Inside the packer, the case conveyors stand on short legs. I need one design for all of them, 80 a year.

Heights are from the floor. The leg stands on a steel bar whose top is at 290 mm; an M10 screw comes up through the bar, on the leg's centre line. The conveyor's side lies flat against one face of the leg. Two M6 screws go right through the leg into nuts in the conveyor, at 760 and 796 mm, and they get pulled up hard. The belt's top is at 815 mm, and nothing may stand above it here. Allow 500 N down on each leg, with someone leaning on the conveyor. The hall is dry and the legs are wiped down.

The load is small: 500 N, entering at the leg's face 25 mm off centre, stresses the outer walls by 500 / 650 + 12,500 / 9,400 = 2 N/mm². What matters is how the screws bite. I use 50 × 50 mm profile in aluminium 6063-T6, sawn and drilled in a jig; its smooth faces wipe clean.

The profile has a core hole down its middle, which is tapped M10 for 45 mm at the foot. One screw from below then holds the leg, with no foot plate to weld. A solid web, 18 mm wide, runs through the section in the direction of the cross screws. The two 6.6 mm holes pass through it, so hard tightening squeezes metal and doesn't dent hollow walls.

The leg is 518 mm long. Its top is at 808 mm, 12 mm above the upper screw and 7 mm below the belt's surface.

The part in CadQuery (millimetres):

```python
"""Case leg."""

import cadquery as cq

BIG = 160
UNDERSIDE = 110
BASE_TOP = UNDERSIDE + BIG
CASE_Z = 778
SIDE_HOLE_Z = 18
LEG = 50
BEARER_T = 20
BEARER_TOP = BASE_TOP + BEARER_T
CLEAR = {3: 3.4, 4: 4.5, 5: 5.5, 6: 6.6, 8: 9, 10: 11, 12: 13.5}

low = BEARER_TOP
top = CASE_Z + 30
length = top - low
base = cq.Workplane("XY", origin=(0, 0, low))

cavity = base.rect(LEG - 7, LEG - 7).extrude(length).edges("|Z").fillet(1)

case_leg = (
    base.rect(LEG, LEG).extrude(length)
    .edges("|Z").fillet(3)
    .cut(cavity)
    .union(base.rect(LEG - 6, 4).extrude(length))
    .union(base.rect(18, LEG - 6).extrude(length))  # this web bears the cross screws
    .cut(base.circle(4.25).extrude(length))  # core for M10
    .cut(base.circle(10 / 2).extrude(45))
)

across_leg = (
    cq.Workplane("XZ")
    .pushPoints([(0, CASE_Z - SIDE_HOLE_Z), (0, CASE_Z + SIDE_HOLE_Z)])
    .circle(CLEAR[6] / 2)
    .extrude(LEG / 2, both=True)
)

result = case_leg.cut(across_leg)
```
